- Insulating top on the earthed steel table of a battery welding machine. Live packs and their fixtures stand on it, up to 1,500 N.
- Datum: the table's middle, x right, y rear. The table's front edge is at y = -600; column feet begin at x = ±520; a mast foot begins at y = 446.
- The laser works over x -413 to 389, y -537 to 73.
- The table is 10 mm thick with M6 threads. For this piece: (±440; -570, -165, 215), nothing standing proud.
- Screws pass through it for fixtures: (±75, ±225; -400, -200, 0).
- And for fences, in two positions: (-401; 196, -44, -284) with (-374, -4, 366; 249), or (-425; 32, -208, -448) with (-398, -28, 342; 85).
- Some weld spatter falls on it.
- 60 a year.

A dropped busbar or a bare terminal must not find earth, so the plate is an insulator. Phenolic laminate also stands up to spatter far better than a thermoplastic, which would melt. A stray beam will still char it, so it is screwed on and can be replaced.

It measures 920 x 870 mm, from y = -598 to 272. That covers the laser's whole range and both fence positions, and stays 60 mm clear of the column feet.

The table carries it everywhere, so it only sees pressure, and 8 mm is enough. The six countersinks take about 3.4 mm of that, which puts the heads flush and leaves more than half the thickness under them. An M6 x 16 screw then has 8 mm of thread in the table.

These six screws are polyamide, countersunk M6 x 16: with steel ones, a busbar dropped across one of the flush heads finds earth. Polyamide is strong enough, as they only hold the plate down; fences and fixtures have their own screws into the table. The table's bare steel also lies 8 mm down every open hole, where a dropped screw can reach it, so unused holes are closed with polyamide set screws M6 x 16, flush with the top. Each plate comes with 24 of these, enough for a bare top. The model is only the plate, with every hole open. Polyamide is a thermoplastic, so spatter will melt pits in both kinds of screw. There is 8 mm of it above the steel, and they cost little: pitted ones must be replaced.

The 24 holes for fixtures and fences are plain 6.6 mm clearance holes. The outline is routed from sheet, which needs no tool of its own.

The model, in FreeCAD:

```python
"""Work plate."""

import FreeCAD as App
import Part
from FreeCAD import Vector

M6_CLEAR = 6.6
M6_SINK = 2.24 * 6  # ISO 10642
PLATE_W, PLATE_Y, PLATE_T = 920, (-598, 272), 8
PLATE_SCREWS = [(x, y) for x in (-440, 440) for y in (-570, -165, 215)]
FIXTURE_HOLES = [(x, y) for x in (-225, -75, 75, 225) for y in (-400, -200, 0)]
FENCE_W = 26
FENCE_CORNER = (-414, 236)
SIDE_FENCE_L = 560
REAR_FENCE_L = 820
FENCE_END = 40
NEAR_CORNER = (-438, 72)  # a second set of holes puts both fences at the edge of the travel, for packs without a fixture round them
SIDE_FENCE_HOLES, REAR_FENCE_HOLES = [(FENCE_END, length / 2, length - FENCE_END) for length in (SIDE_FENCE_L, REAR_FENCE_L)]


def drill(places, d, depth):
    return [Part.makeCylinder(d / 2, depth, Vector(x, y, PLATE_T - depth)) for x, y in places]


def cone(places, small, large):
    height = (large - small) / 2
    return [Part.makeCone(small / 2, large / 2, height, Vector(x, y, PLATE_T - height)) for x, y in places]


FENCE_SCREWS = [(FENCE_CORNER[0] + FENCE_W / 2, FENCE_CORNER[1] - x) for x in SIDE_FENCE_HOLES]
FENCE_SCREWS += [(FENCE_CORNER[0] + x, FENCE_CORNER[1] + FENCE_W / 2) for x in REAR_FENCE_HOLES]
NEAR_FENCE_HOLES = [(x + NEAR_CORNER[0] - FENCE_CORNER[0], y + NEAR_CORNER[1] - FENCE_CORNER[1]) for x, y in FENCE_SCREWS]

plate = Part.makeBox(PLATE_W, PLATE_Y[1] - PLATE_Y[0], PLATE_T, Vector(-PLATE_W / 2, PLATE_Y[0], 0))
plate = plate.makeFillet(2, [e for e in plate.Edges if e.BoundBox.ZLength > PLATE_T / 2])
plate = plate.cut(drill(PLATE_SCREWS, M6_CLEAR, PLATE_T))
plate = plate.cut(cone(PLATE_SCREWS, M6_CLEAR, M6_SINK))  # for polyamide screws: steel heads would be earthed
plate = plate.cut(drill(FIXTURE_HOLES + FENCE_SCREWS + NEAR_FENCE_HOLES, M6_CLEAR, PLATE_T))  # polyamide set screws close the unused ones

result = plate
Part.show(result)
```
